A robot's tool shaft is turned by a toothed belt through a ball spline nut; this pulley sits on that nut. Take the nut's upper end face as height 0.

Belt: 3GT, 3 mm pitch, 15 wide, from −3 to +12; the ratio needs 84 teeth. The small pulley's rims guide it. Nut: 43.5 mm body, six M4 threads on a 36 circle in its end. A 20 mm shaft slides through the middle.

It is crowded. Six standing screw heads lie below on a 64 circle, each 7 across, their tops at −4. The wall around is 85 mm across. From above, another pulley of 62.3 mm reaches down to +10 and turns at its own speed, with screw heads below it to +7.8.

Torque peaks at 10 N m, which is 249 N in the belt, at up to 400 rpm. Dry and indoors. 600 a year.

The belt is wider than the space between the nut's face and the pulley above, so the rim has to overlap both neighbours. I make it a cup: 15.5 mm long, from −3.5 to +12, with a 4 mm web screwed to the nut.

The upper side is hollowed to 68 mm, so the other pulley turns inside the rim with almost 3 mm round it. That leaves 4.5 mm of metal under the tooth roots. Underneath, a bore of 43.5 mm takes 2.5 mm of the nut's body and centres the pulley. A relief 1 mm deep and 72 mm across clears the standing screw heads by 1.5 mm.

The torque puts 10 / 0.018 / 6 = 93 N on each screw's friction, little for an M4. The screws must have button heads: 2.2 mm high, these end at +6.2, 1.6 mm under the heads above, while cap heads of 4 mm would strike them. 6061 bar with ready-cut teeth needs only turning and drilling, then tumbling and anodising. There are no flanges, since the small pulley guides the belt.

CAD program (build123d, mm):

```python
"""Roll pulley."""

import functools
import math
from collections import namedtuple
from build123d import *

LEAD_IN = 0.5
NOSE_TOP = 350
SHAFT_D = 20
NUT_D = 43.5
NUT_FLANGE_T = 6
NUT_NOSE = 12
SPLINE_NUT = (63, 36)
BELT_PITCH = 3
BELT_LAND = 0.38
TOOTH_DEEP, TOOTH_ROOT_R, TOOTH_FLARE, TOOTH_TIP_R = 1.2, 0.85, 15, 0.3  # the pulleys' 3GT groove
J3_TEETH, J4_TEETH = (62, 66), (18, 50, 20, 84)  # the pulley above has 66 teeth, this one 84
Key = namedtuple("Key", "wide long seat way")  # DIN 6885 A, with its depths in shaft and hub
IDLER_D = 10
IDLER_KEY = Key(3, 25, 1.8, 1.4)
IDLER_LOW = 364.5
IDLER_SPLIT = 380.5
PITCH = {3: 0.5, 4: 0.7, 5: 0.8, 6: 1, 8: 1.25}
TAP_DRILL = {3: 2.5, 4: 3.3, 5: 4.2, 6: 5, 8: 6.8}
CLEAR = {3: 3.4, 4: 4.5, 5: 5.5, 6: 6.6}
UP = (0, 0, 1)
ROUND = "round"  # marks a square corner of a turned outline that a quarter circle cuts off, from the point before to the point after


def pitch_r(teeth):
    return teeth * BELT_PITCH / (2 * math.pi)


SPLINE_FACE = NOSE_TOP + NUT_FLANGE_T + NUT_NOSE


def polar(r, angle):
    return r * math.cos(math.radians(angle)), r * math.sin(math.radians(angle))


def circle_of(pcd, count, z, start=0, x=0):
    return [(x + u, v, z) for u, v in (polar(pcd / 2, start + 360 * k / count) for k in range(count))]


Holes = namedtuple("Holes", "name kind d depth way spots blind", defaults=[False])


def drilled_depth(h):
    """How deep the drill's full diameter goes under a blind thread or reamed seat."""
    return h.depth + {"tap": 2 * PITCH.get(h.d, 0), "ream": 1}.get(h.kind, 0)


def drill_size(h):
    return {"tap": TAP_DRILL.get(h.d), "ream": h.d - 0.2}.get(h.kind, h.d)


def turned(points, x=0, y=0, mode=Mode.ADD):
    """Revolves an outline of (radius, height) about the upright axis at x, y."""
    with BuildSketch(Plane(origin=(x, y, 0), x_dir=(1, 0, 0), z_dir=(0, -1, 0))) as half:
        with BuildLine():
            for a, b, c in zip(points, points[1:] + points[:1], points[2:] + points[:2]):
                if ROUND in b:
                    TangentArc(a, c, tangent=Vector(b[:2]) - Vector(a))
                elif ROUND not in a and a != b:
                    Line(a, b)
        make_face()
    revolve(half.sketch, Axis((x, y, 0), UP), mode=mode)


def drill(groups):
    for h in groups:
        deep, core, r = drilled_depth(h), drill_size(h) / 2, h.d / 2
        mouth = [(h.d, 0), (r, r)] if h.kind == "sink" else [(r, 0)]
        step = [(core, h.depth), (core, deep)] if deep > h.depth else []
        end = step + [(0, deep + core * math.tan(math.radians(20)))] if h.blind else [(0, h.depth)]
        with BuildPart(mode=Mode.PRIVATE) as tool:
            turned([(0, 0), *mouth, (r, h.depth), *end])
        with Locations(*[Plane(spot, z_dir=h.way) for spot in h.spots]):
            add(tool.part, mode=Mode.SUBTRACT)


C = LEAD_IN


def turn_and_drill(outside, inside, holes=()):
    """A lathe piece from its outer and inner outline, both listed from below."""
    with BuildPart() as part:
        turned(outside + (inside[::-1] or [(0, outside[-1][1]), (0, outside[0][1])]))
        drill(holes)
    return part.part


WEB = 4


def tip_r(teeth):
    return round(pitch_r(teeth) - BELT_LAND, 2)


@functools.cache
def tooth_section(teeth):
    """A 3GT rim: round-bottomed grooves with flared flanks and rounded tips."""
    r, (u, v), (du, dv) = tip_r(teeth), polar(TOOTH_ROOT_R, 90 + TOOTH_FLARE), polar(1, TOOTH_FLARE)
    with BuildSketch(mode=Mode.PRIVATE) as groove:
        with BuildLine():
            ThreePointArc((u, v), (-TOOTH_ROOT_R, 0), (u, -v))
            Polyline((u, -v), (u + du, -v - dv), (u + du, v + dv), (u, v))
        make_face()
    with BuildSketch() as rim:
        Circle(r)
        with PolarLocations(r - TOOTH_DEEP + TOOTH_ROOT_R, teeth, 180 / teeth):
            add(groove.sketch, mode=Mode.SUBTRACT)
        fillet([p for p in rim.vertices() if math.hypot(p.X, p.Y) > r - 0.01 and abs(p.Y) > 0.01], TOOTH_TIP_R)
    return rim.sketch


def toothed(teeth, z0, z1, mode=Mode.ADD, turn=0):
    extrude(Pos(0, 0, z0) * Rot(0, 0, turn) * tooth_section(teeth), z1 - z0, dir=UP, mode=mode)


def keyway(key, d):
    """In a hub, on its +x side."""
    Box(d / 2 + key.way, key.wide, 60, align=(Align.MIN, Align.CENTER, Align.CENTER), mode=Mode.SUBTRACT)


ROLL_PULLEY_HOLES = [Holes("nut screws", "drill", CLEAR[4], WEB, UP, circle_of(SPLINE_NUT[1], 6, 0))]


def roll_pulley_outline():
    """It is relieved over the standing screw heads, and the pulley above turns inside its rim."""
    r, low, top, pilot, way = tip_r(J4_TEETH[3]), IDLER_LOW - SPLINE_FACE, IDLER_SPLIT - SPLINE_FACE - 0.5, NUT_D / 2, SHAFT_D / 2 + 1
    rim = round(tip_r(J3_TEETH[1])) + 3
    return [(r, low), (r, top)], [(36, low), (36, low + 1), (pilot + C, low + 1), (pilot, low + 1 + C), (pilot, 0), (way, 0), (way, WEB), (rim, WEB), (rim, top)]


outline = roll_pulley_outline()
teeth = J4_TEETH[3]
holes = ROLL_PULLEY_HOLES
keyed = False

outside, inside = outline
with BuildPart() as part:
    add(turn_and_drill(outside, inside, holes))
    toothed(teeth, outside[0][1] - 1, outside[-1][1] + 1, Mode.INTERSECT)
    if keyed:
        keyway(IDLER_KEY, IDLER_D)

result = part.part
```
